- Carries a robot's head on the output of its nodding joint; the head weighs about 0.8 kg.
- Datum: nod axis at the head's middle; x left, y back, z up; mm.
- Joint: output face at x = 36.5, four M3 on a 30 circle, a 3 mm dowel at (y, z) = (-15, 0), an open bore on the axis. Its body, 52 across, reaches to x = -27.5; cables rise in front of it.
- Helmet posts end at y = -57.9: 2.9 mm screws from behind at (x, z) = (-38, 2) and (±24, 100), a 3.2 mm peg at (24, 2).
- Display controller, 64 x 60 x 12, in front: two M3, 40 apart, at z = 51.
- Camera, 66 x 18 x 19: two M3, 45 apart; mounting face centred at (y, z) = (-62.6, 132.9), looking 20 degrees down.
- The neck's sleeve, radius 44 about the z axis, ends at z = -27. The head nods ±30 degrees.
- Joint peak 11 N m. Indoors, 50 a year.

Three mounting faces at three angles come from one sheet: an ear on the joint, a front plate for the helmet and display, and a tab for the camera. Laser cutting and two bends need no tool of their own, which suits 50 a year. I take 5052-H32 because it bends without cracking at an inner radius equal to its 3.42 mm thickness.

The camera's tab is bent forward by 20 degrees, so the bend itself aims the camera. The holes for screws, peg and dowel are drilled in a jig after bending, which keeps the bends' errors out of their positions. A 13 mm hole leaves the joint's bore open, and a window of 26 x 20 mm passes the cables.

The lower edge has a notch, 36 mm wide and 8 mm deep. Without it, that edge would enter the neck's sleeve by 0.8 mm at full nod; with it, the bracket passes by more than 2 mm. Anodising finishes it.

CAD program (FreeCAD, mm):

```python
"""Head bracket, in the robot's coordinates: the brief's datum, the nod axis at the head's middle, lies at (0, -11, 838); the axes point the same ways."""

import math
import FreeCAD as App
import Part
from FreeCAD import Vector

NECK_Y = -11
NOD_Z = 838
CLEARANCE = {3: 3.4}
DOWEL = 3

M11_FACE = 14.5  # face of the output flange
M11_OUT_D = 38
M11_OUT_SCREWS = 4
M11_OUT_CIRCLE = M11_OUT_D - 8
EYE_Z = 889
NOD_SEAT = 22
BRACKET_T, BRACKET_Y, BRACKET_Z, BRACKET_BOSSES = 3.42, -65.5, (830, 957.5), ((-38, 840), (-24, 938), (24, 938))
BRACKET_PEG = (24, 840)  # The pitch module lies behind it, so no screw could be driven there
BRACKET_RELIEF = (36, 8, 5)  # width, height and corner of the notch in its lower edge, which passes the neck's sleeve as the head looks down
CAMERA_TILT, CAMERA_TAB, CAMERA_AT = 20, (60, 18), 13  # The camera looks down at the hands from a tab bent off the bracket


def outline(points, radius=0.0):
    """A polygon in the xy plane; radius rounds all corners, or each by its own."""
    radii = radius if isinstance(radius, (list, tuple)) else [radius] * len(points)
    corners, stops = [Vector(x, y, 0) for x, y in points], []
    for k, (p, r) in enumerate(zip(corners, radii)):
        if not r:
            stops.append([p])
            continue
        u = (corners[k - 1] - p).normalize()
        v = (corners[(k + 1) % len(corners)] - p).normalize()
        half = u.getAngle(v) / 2
        middle = (u + v).normalize()
        stops.append([p + u * (r / math.tan(half)), p + middle * (r / math.sin(half) - r), p + v * (r / math.tan(half))])
    edges = []
    for here, there in zip(stops, stops[1:] + stops[:1]):
        if len(here) > 1:
            edges.append(Part.Arc(*here).toShape())
        if (here[-1] - there[0]).Length > 1e-6:
            edges.append(Part.LineSegment(here[-1], there[0]).toShape())
    return Part.Face(Part.Wire(edges))


def rectangle(w, h, radius=0.0, at=(0, 0)):
    return outline([(at[0] + sx * w / 2, at[1] + sy * h / 2) for sx, sy in ((1, -1), (1, 1), (-1, 1), (-1, -1))], radius)


def along_x(face, x0, x1):
    """A prism from an outline in (y, z)."""
    place = App.Placement(Vector(x0, 0, 0), App.Rotation(Vector(1, 1, 1), 120))
    return face.transformed(place.toMatrix()).extrude(Vector(x1 - x0, 0, 0))


def along_y(face, y0, y1):
    """A prism from an outline in (x, z)."""
    place = App.Placement(Vector(0, y0, 0), App.Rotation(Vector(1, 0, 0), 90))
    return face.transformed(place.toMatrix()).extrude(Vector(0, y1 - y0, 0))


def bore(at, along, d, depth):
    return Part.makeCylinder(d / 2, depth + 1, at - along * 0.5, along)


def passing(at, along, d, depth):
    """A screw's clearance hole."""
    return bore(at, along, CLEARANCE[d], depth)


NOD_FACE = NOD_SEAT + M11_FACE
BRACKET_BEND, BRACKET_EDGE, BRACKET_EAR = BRACKET_T, -43, 21
BRACKET_EAR_TOP = BRACKET_Z[0] + 70
DISPLAY_SCREWS, CAMERA_SCREWS = ((-20, 0), (20, 0)), ((-22.5, 0), (22.5, 0))
TAB_BEND = Vector(0, BRACKET_Y - BRACKET_T - BRACKET_BEND, BRACKET_Z[1])  # on the axis about which the camera's tab is bent


def output_point(angle):
    """On the circle of the output's screws, the angle from +z towards -y."""
    r, a = M11_OUT_CIRCLE / 2, math.radians(angle)
    return Vector(NOD_FACE, NECK_Y - r * math.sin(a), NOD_Z + r * math.cos(a))


def bracket_ear():
    """In (y, z), up to the bend."""
    y, r = BRACKET_Y + BRACKET_BEND, BRACKET_EAR
    return outline([(y, BRACKET_Z[0]), (NECK_Y - r - 6, BRACKET_Z[0]), (NECK_Y - r + 4, NOD_Z - r), (NECK_Y + r, NOD_Z - r),
                    (NECK_Y + r, NOD_Z + r), (y + 8, BRACKET_EAR_TOP), (y, BRACKET_EAR_TOP)],
                   (0, 6, 14, r - 1, 16, 6, 0))


def bracket_face():
    """In (x, z), up to the bend."""
    x, (z0, z1), tab = NOD_FACE - BRACKET_BEND, BRACKET_Z, CAMERA_TAB[0] / 2
    return outline([(BRACKET_EDGE, z0), (x, z0), (x, BRACKET_EAR_TOP), (x - 2, BRACKET_EAR_TOP), (tab, z1 - 10),
                    (tab, z1), (-tab, z1), (-tab, z1 - 10), (BRACKET_EDGE, z1 - 23)],
                   (5, 0, 0, 0, 0, 0, 0, 5, 5))


def camera_place():
    """On the tab's front, z along the camera's line of sight."""
    bend = App.Placement(TAB_BEND, App.Rotation(Vector(1, 0, 0), 90 + CAMERA_TILT))
    return bend * App.Placement(Vector(0, CAMERA_AT, -BRACKET_BEND), App.Rotation())


def bracket_tab():
    """From the bend on."""
    tab = rectangle(*CAMERA_TAB, (0, 5, 5, 0), (0, CAMERA_TAB[1] / 2 - CAMERA_AT))
    tab.translate(Vector(0, 0, -BRACKET_T))
    return tab.extrude(Vector(0, 0, BRACKET_T)).transformed(camera_place().toMatrix())


def bracket_openings():
    width, height, corner = BRACKET_RELIEF
    y0, y1 = BRACKET_Y - BRACKET_T - 1, BRACKET_Y + 1
    return [Part.makeCylinder(13 / 2, BRACKET_T + 2, Vector(NOD_FACE - 1, NECK_Y, NOD_Z), Vector(1, 0, 0)),
            along_y(rectangle(26, 20, 5, (0, 918)), y0, y1),
            along_y(rectangle(width, 2 * height, corner, (0, BRACKET_Z[0])), y0, y1)]


def bracket_holes():
    face = [*BRACKET_BOSSES, BRACKET_PEG, *((x, EYE_Z + z) for x, z in DISPLAY_SCREWS)]
    holes = [passing(Vector(x, BRACKET_Y, z), Vector(0, -1, 0), 3, BRACKET_T) for x, z in face]
    place = camera_place()
    sight = place.Rotation.multVec(Vector(0, 0, 1))
    holes += [passing(place.multVec(Vector(x, y, -BRACKET_T)), sight, 3, BRACKET_T) for x, y in CAMERA_SCREWS]
    holes += [passing(output_point((k + 0.5) * 360 / M11_OUT_SCREWS), Vector(1, 0, 0), 3, BRACKET_T) for k in range(M11_OUT_SCREWS)]
    holes.append(bore(output_point(90), Vector(1, 0, 0), DOWEL, BRACKET_T))
    return holes


def make_head_bracket():
    x, y = NOD_FACE - BRACKET_BEND, BRACKET_Y + BRACKET_BEND
    ear = along_x(bracket_ear(), NOD_FACE, NOD_FACE + BRACKET_T)
    face = along_y(bracket_face(), BRACKET_Y - BRACKET_T, BRACKET_Y)

    z0, z1 = BRACKET_Z[0], BRACKET_EAR_TOP
    x0, x1 = NOD_FACE, NOD_FACE + BRACKET_T
    section = Part.Face(Part.makePolygon([Vector(x0, y, z0), Vector(x1, y, z0), Vector(x1, y, z1), Vector(x0, y, z1), Vector(x0, y, z0)]))
    ear_bend = section.revolve(Vector(x, y, 0), Vector(0, 0, -1), 90)

    section = Part.makePlane(CAMERA_TAB[0], BRACKET_T, Vector(-CAMERA_TAB[0] / 2, BRACKET_Y - BRACKET_T, BRACKET_Z[1]))
    camera_bend = section.revolve(TAB_BEND, Vector(1, 0, 0), CAMERA_TILT)

    part = ear.multiFuse([ear_bend, face, camera_bend, bracket_tab()]).removeSplitter()
    for tool in bracket_openings() + bracket_holes():
        part = part.cut(tool)
    return part.removeSplitter()


result = make_head_bracket()
Part.show(result)
```
